Two tension springs help lift the dinosaur's neck. I need the piece that connects each spring to the neck. Take the axis of the neck's 16 mm steel cross pin as datum; your part is fixed on that pin and rocks with it by 10° each way. The spring has a hook of 5.5 mm wire, 31 mm across inside. Its wire must pull with its centre about 32 mm behind the pin's axis, because the spring's fitted length depends on it. The pull is 535 N in the middle of the swing and about 660 N with the head down, repeated every six seconds all day. The hook has to go in by hand and turn freely. It lives inside the body, where it can get damp. We need 60 a year.

This is a short link in plain tension, so it is laser-cut from 8 mm mild steel, welded to the pin and painted with the neck frame.

One hole is 16.3 mm, an easy slide over the 16 mm pin before welding. The other is 10 mm, which lets the 5.5 mm wire enter and swivel. The wire bears on the far wall of that hole, so its centre lies almost 2 mm beyond the hole's. Putting the hole 30 mm from the pin therefore gives the 32 mm asked for.

The ends are round, with radii of 14 and 12 mm, joined by straight tangents. That leaves 7 mm of steel outside the hook's hole, which the 31 mm hook passes round easily. At the hole the section is (24 - 10) x 8 = 112 mm², so 660 N gives only 6 MPa. Strength doesn't set the size; handling, welding and wear under the wire do.

CAD program (FreeCAD, mm):

```python
"""Spring link. On the neck's spring pin; a spring hooks into it."""

import math
import FreeCAD as App
import Part
from FreeCAD import Vector

MID = 8
SPRING_LINK = (30, 10)


def polar(length, angle):
    return Vector(length * math.cos(math.radians(angle)), length * math.sin(math.radians(angle)), 0)


def wrap(a, b):
    """The face that a taut band shuts in round two circles (x, y, radius), a to the left of b on a level line."""
    (ax, ay, ar), (bx, by, br) = a, b
    out = math.degrees(math.acos((ar - br) / (bx - ax)))
    left, right = Vector(ax, ay, 0), Vector(bx, by, 0)
    a_low, a_high = left + polar(ar, -out), left + polar(ar, out)
    b_low, b_high = right + polar(br, -out), right + polar(br, out)
    edges = [
        Part.LineSegment(a_low, b_low).toShape(),
        Part.Arc(b_low, right + Vector(br, 0, 0), b_high).toShape(),
        Part.LineSegment(b_high, a_high).toShape(),
        Part.Arc(a_high, left - Vector(ar, 0, 0), a_low).toShape(),
    ]
    return Part.Face(Part.Wire(edges))


def plate(outline, thickness, *holes):
    """A flat piece on z = 0; each of holes is a diameter and its places."""
    flat = outline.extrude(Vector(0, 0, thickness))
    for d, *places in holes:
        for x, y in places:
            flat = flat.cut(Part.makeCylinder(d / 2, thickness + 2, Vector(x, y, -1)))
    return flat


result = plate(wrap((0, 0, 14), (SPRING_LINK[0], 0, 12)), MID, (16.3, (0, 0)), (SPRING_LINK[1], (SPRING_LINK[0], 0)))
Part.show(result)
```
